- **Situation:** a long key on a flute turns on one slender hinge, and the player's hand can push that hinge toward the body. This part stops it from bowing.
- **Hinge:** a nickel silver tube, 3.8 mm outside with a 0.5 mm wall, about 208 mm long. It rides on a 2.46 mm steel shaft inside it, which is held only at its ends, 260 mm apart. The part stands near the middle.
- **Motion:** the tube turns 8° and must normally run free. It is lowered into place from above, complete with its keys.
- **Base:** a rib on the body, 8.0 mm below the hinge's axis.
- **Neighbour:** another 3.8 mm hinge tube runs parallel, its axis 5.7 mm to one side and 0.9 mm lower.
- **Load:** about 5 N from the hand.
- **Volume:** 1,000 a year.

Pressed in the middle with 5 N, the hinge would bow by about 5 × 260³ / (48 × 1.25 × 10⁶) = 1.5 mm, even if tube and shaft stiffened it together over the whole span. A cradle that stands just clear of it catches it sooner and adds no friction in normal play.

The cradle's inside is 4.4 mm across, 0.3 mm clear of the tube all round. It is open at the top, so the finished key section drops straight in. The arms are 1.2 mm thick and end 0.6 mm above the axis. They leave 0.5 mm to the neighbouring tube.

Below, a stem 2 mm wide reaches the rib, where it is soldered. The whole outline is flat, so the part is laser cut from 2.5 mm nickel silver plate. It needs no bending and no second set-up.

CAD program (FreeCAD, mm):

```python
"""Trill guide. A cradle under the middle of the trill rod."""

import FreeCAD as App
import Part
from FreeCAD import Vector

TUBE_D = 19.8
TUBE_R = TUBE_D / 2
POST_R = 18.5
RIB_T = 0.6
RIB_TOP = TUBE_R + RIB_T
HINGE_D = 3.8
LUG_T = 2.5
POST_H = POST_R - RIB_TOP

gap = HINGE_D + 0.6

post = Part.makeBox(LUG_T, 2, POST_H, Vector(-LUG_T / 2, -1, -POST_H))

arc = Part.Arc(
    Vector(-LUG_T, -gap / 2, 0),
    Vector(-LUG_T, 0, -gap / 2),
    Vector(-LUG_T, gap / 2, 0),
).toShape()
sides = Part.makePolygon([
    Vector(-LUG_T, gap / 2, 0),
    Vector(-LUG_T, gap / 2, gap),
    Vector(-LUG_T, -gap / 2, gap),
    Vector(-LUG_T, -gap / 2, 0),
])
slot = Part.Face(Part.Wire([arc] + sides.Edges)).extrude(Vector(2 * LUG_T, 0, 0))

top = Part.makeBox(2 * LUG_T, 2 * gap, gap, Vector(-LUG_T, -gap, 0.6))

lug = Part.makeCylinder(
    gap / 2 + 1.2, LUG_T, Vector(-LUG_T / 2, 0, 0), Vector(1, 0, 0)
)

result = lug.fuse(post).cut(top).cut(slot).removeSplitter()
Part.show(result)
```
